An enclosed machine of up to 700 kg is moved by a truck with forks of 125 x 45 mm, and this part guides a fork under its base and helps to carry the machine when it stands on the floor. Measured from the floor, the underside of the base's steel deck is at 72 mm. The front and rear flanges have fork openings 200 mm wide and 57 mm high, and their bottom lips turn inward and end 720 mm apart. Two parts serve the forks and a third, identical, stiffens the deck beside a motor mount, so 1,200 are needed a year for use on dusty indoor floors.

The part has to line up with the openings, reach the deck and lie level with the lips. A U-shaped channel does all three with two bends.

It is S235 sheet, 3 mm thick, laser-cut, folded, welded under the deck and powder-coated with the base. The inside is 200 mm wide, the same as the openings, so a fork meets no step at the sides. The floor takes 3 mm of the 57, which leaves 54 mm for a 45 mm fork. The sides end at 72 mm, against the deck. The length of 719 mm leaves 0.5 mm at each lip.

Standing, the two sides act as struts. Even if one channel carried all 700 kg, the stress would be 6,900 N / (2 x 3 x 719 mm²) = 1.6 MPa.

The part in FreeCAD (millimetres):

```python
"""Fork channel."""

import FreeCAD as App
import Part
from FreeCAD import Vector

W = 800
BASE_T = 3
BASE_H = 75
BASE_LIP = 40
FORK_W = 200

x, y, z = FORK_W / 2 + BASE_T, W / 2 - BASE_LIP, BASE_H - BASE_T
length = 2 * (y - 0.5)


def long_bottom_edges(box):
    bottom = box.BoundBox.ZMin + 0.01
    return [
        e
        for e in box.Edges
        if e.CenterOfMass.z < bottom and abs(e.tangentAt(e.FirstParameter).y) > 0.99
    ]


# the inside bend radius is the sheet thickness
inside = Part.makeBox(
    FORK_W, length, z - BASE_T, Vector(-FORK_W / 2, -length / 2, BASE_T)
)
inside = inside.makeFillet(BASE_T, long_bottom_edges(inside))

channel = Part.makeBox(2 * x, length, z, Vector(-x, -length / 2, 0))
channel = channel.makeFillet(2 * BASE_T, long_bottom_edges(channel))
channel = channel.cut(inside)

result = channel
Part.show(result)
```
